On a robot's wrist a toothed pulley has a flange on its inner side only, since the belt has to slip on from outside. This piece goes on last, keeps the belt from walking off and holds the pulley on its shaft. The pulley measures 49.8 mm over its teeth, and the belt's back runs at 53.2 mm diameter, 1.5 mm in from the pulley's end face. The shaft ends 0.5 mm below that face and takes an M5 button-head screw, whose head is 9.5 mm wide and 2.8 mm high. A cover lies 6.7 mm beyond the face. It turns at up to 3,450 rpm in a dry, closed space, and 1,000 are used each year.

A belt that wanders must meet a wall higher than its back. At 56 mm diameter the disc stands 1.4 mm above the belt, and still more than 1 mm if it sits off centre by the play of its 5.5 mm hole.

The sideways push of a belt is small, so 1.5 mm of DC01 sheet is stiff enough. With the screw head it takes 4.3 mm of the 6.7 mm under the cover. Since the shaft stops short, the screw pulls the disc against the pulley and not against the shaft's end, so it clamps the pulley as well.

A flat disc with one hole is laser-cut with no tool to pay for. Tumbling takes off the burr that would otherwise shave the belt's edge, and zinc stops rust.

The model, in build123d:

```python
"""J5 pulley washer."""

import math
from typing import NamedTuple
from build123d import *

LEAD_IN = 0.5  # chamfer on bores, spigots and shaft ends
DRILL_POINT = 140
PITCH = {3: 0.5, 4: 0.7, 5: 0.8, 6: 1, 8: 1.25, 10: 1.5, 12: 1.75, 16: 2}
CLEAR = {3: 3.4, 4: 4.5, 5: 5.5, 6: 6.6, 8: 9, 10: 11, 12: 13.5, 16: 18}


def front(x, y=0, z=0):
    return Plane((x, y, z), x_dir=(0, 1, 0), z_dir=(1, 0, 0))


def polar(radius, angle):
    return radius * math.cos(math.radians(angle)), radius * math.sin(math.radians(angle))


def circle_of(pcd, count, start=None):
    return tuple(polar(pcd / 2, (180 / count if start is None else start) + 360 * k / count) for k in range(count))


class Holes(NamedTuple):
    """A pattern of like holes that go into a face; the face's z points out of the metal."""

    face: Plane
    spots: tuple
    d: float
    depth: float
    kind: str = "drilled"  # or "tapped", "reamed"
    blind: bool = False
    sink: tuple = ()  # counterbore or spot face: diameter, depth
    pitch: float = 0
    passage: float = 0  # how deep the tap drill of a port goes on
    point: float = DRILL_POINT

    @property
    def drilled(self):
        """Depth of the full diameter of the drill."""
        return self.passage or self.depth + self.blind * (3 * self.pitch if self.kind == "tapped" else 1.5 * (self.kind == "reamed"))

    @property
    def from_behind(self):
        """The same through holes, as drilled from their other end."""
        face = Plane(self.face.offset(-self.depth).origin, self.face.x_dir, -self.face.z_dir)
        return self._replace(face=face, spots=tuple((x, -y) for x, y in self.spots), sink=())

    @property
    def seats(self):
        """Where the screw heads bear."""
        return [self.face.location * Pos(x, y, -self.sink[1] if self.sink else 0) for x, y in self.spots]


def tapped(face, spots, size, depth, blind=True, pitch=0):
    return Holes(face, spots, size, depth, "tapped", blind, pitch=pitch or PITCH[size])


class Motor(NamedTuple):
    """AC servo motor with brake and absolute encoder. Its mounting face is z = 0, and the shaft points to +z."""

    name: str
    frame: float
    spigot: float
    pilot: float
    pcd: float
    bolt: int
    flange: float
    shaft: float
    shaft_l: float
    key: float
    shield: float
    stack: float
    brake: float
    cap: float
    grams: float
    sealed: bool = True  # it shuts a grease room, with an O-ring in its face and a lip seal on its shaft

    @property
    def bolts(self):
        return circle_of(self.pcd, 4)

    @property
    def length(self):
        return self.shield + self.stack + self.brake + self.cap

    @property
    def key_top(self):
        return self.shaft / 2 + self.key / 2 - 0.5

    @property
    def keyway(self):
        return self.key_top + 0.3

    @property
    def shoulder(self):
        return self.pilot + 1

    @property
    def sockets(self):
        """The power and the encoder socket; their z points out of the motor."""
        power = -self.shield - self.stack - 0.3 * self.brake
        return [Plane((self.frame / 2, 0, z), x_dir=(0, 0, 1), z_dir=(1, 0, 0)) for z in (power, power - 0.52 * self.brake)]

    @property
    def hybrid_socket(self):
        """The one socket of a wrist motor. It is sunk into the frame, so that the motor slides into its housing without a lead."""
        return tapped(front(self.frame / 2, z=10 - self.shield - self.stack), ((0, 0),), HYBRID_THREAD, HYBRID_THREAD_L + 1, False, PLUG_PITCH)


FRAME_60 = (60, 50, 3, 70, 4, 7, 14, 30, 5)
J5_MOTOR = Motor("J5 AC servo motor 60 frame 400 V 400 W, 24 V brake, absolute encoder", *FRAME_60, 20, 46, 36, 20, 1600, sealed=False)
SHAFT_SCREW = 5
PLUG_PITCH = 1
HYBRID_THREAD = 16
HYBRID_THREAD_L = 7


class StrainWave(NamedTuple):
    """Strain wave reducer with crossed-roller bearing. The back of its flange is z = 0, and the output looks to +z."""

    name: str
    d: float
    flange: float
    rear: tuple
    nose: tuple
    case_bolts: tuple
    case_bolt: int
    output: float
    output_z: float
    output_bolts: tuple
    output_bolt: int
    thread: float
    ring_d: float
    ratio: float
    grams: float
    output_pins: tuple = ()


J5_REDUCER = StrainWave("J5 strain wave reducer size 25", 110, 10, (110, 0), (88, 14), circle_of(100, 8), 4, 72, 31, circle_of(42, 10, 0), 6, 8, 74, 50, 1100, circle_of(58, 2))
BELT_FLOOR = -64
BELT_PITCH = 5
PITCH_LINE = 0.57
J5_PULLEY_TEETH = 32
PULLEY_HUB_D, PULLEY_FLANGE_T, PULLEY_FACE, PULLEY_WASHER_T, PULLEY_END = 24, 2, 12.5, 1.5, -94.5


def turned(profile, at=Plane.XY):
    """A body of revolution about the plane's z, from (radius, z) corners."""
    with BuildPart() as body:
        with BuildSketch(Plane.XZ):
            Polygon(*profile, align=None)
        revolve(axis=Axis.Z)
    return at.location * body.part


def broken(profile, size=LEAD_IN):
    """An anticlockwise (radius, z) profile with a chamfer on each square outside corner."""
    out = []
    for a, b, c in zip([profile[-1], *profile], profile, [*profile[1:], profile[0]]):
        come, go = (Vector(*b) - Vector(*a)).normalized(), (Vector(*c) - Vector(*b)).normalized()
        square = b[0] > 0 and come.cross(go).Z > 0.999
        out += [(b[0] - come.X * size, b[1] - come.Y * size), (b[0] + go.X * size, b[1] + go.Y * size)] if square else [b]
    return out


def drill(*patterns, above=0.0):
    """Drills, taps, reams and counterbores; `above` also clears a cast or round surface that stands over the face."""
    cuts = []
    for holes in patterns:
        r, profile = holes.d / 2, [(0, above)]
        if holes.sink:
            profile += [(holes.sink[0] / 2, above), (holes.sink[0] / 2, -holes.sink[1]), (r, -holes.sink[1])]
        else:
            profile.append((r, above))
        profile.append((r, -holes.depth))
        if holes.blind:
            core = {"tapped": round((holes.d - holes.pitch) * 10) / 20, "reamed": r - 0.1, "drilled": r}[holes.kind]
            profile += [(core, -holes.depth), (core, -holes.drilled)] if core < r else []
            profile.append((0, -holes.drilled - core / math.tan(math.radians(holes.point / 2))))
        else:
            profile.append((0, -holes.depth))
        tool = turned(profile)
        cuts += [holes.face.location * Pos(x, y) * tool for x, y in holes.spots]
    add(cuts, mode=Mode.SUBTRACT)


class Pulley(NamedTuple):
    """A toothed pulley with one flange; z = 0 is its outer end, where a washer is the second flange."""

    teeth: int
    length: float

    @property
    def radius(self):
        return self.teeth * BELT_PITCH / (2 * math.pi) - PITCH_LINE

    @property
    def rim(self):
        return round(self.radius + 3)

    @property
    def profile(self):
        bore_r, flange = J5_MOTOR.shaft / 2, -PULLEY_FACE - PULLEY_FLANGE_T
        return broken([(bore_r, -self.length), (PULLEY_HUB_D / 2, -self.length), (PULLEY_HUB_D / 2, flange), (self.rim, flange), (self.rim, -PULLEY_FACE), (self.radius, -PULLEY_FACE), (self.radius, 0), (bore_r, 0)])


J5_PULLEY = Pulley(J5_PULLEY_TEETH, BELT_FLOOR - J5_REDUCER.flange - 1 - PULLEY_END)


def plate(outline, thickness, *holes):
    with BuildPart() as part:
        extrude(outline, amount=thickness, dir=(0, 0, 1))
        drill(*holes)
    return part.part


def washer_flat(d):
    with BuildSketch() as flat:
        Circle(d / 2)
        Circle(CLEAR[SHAFT_SCREW] / 2, mode=Mode.SUBTRACT)
    return flat.sketch


result = plate(washer_flat(2 * J5_PULLEY.rim), PULLEY_WASHER_T)
```
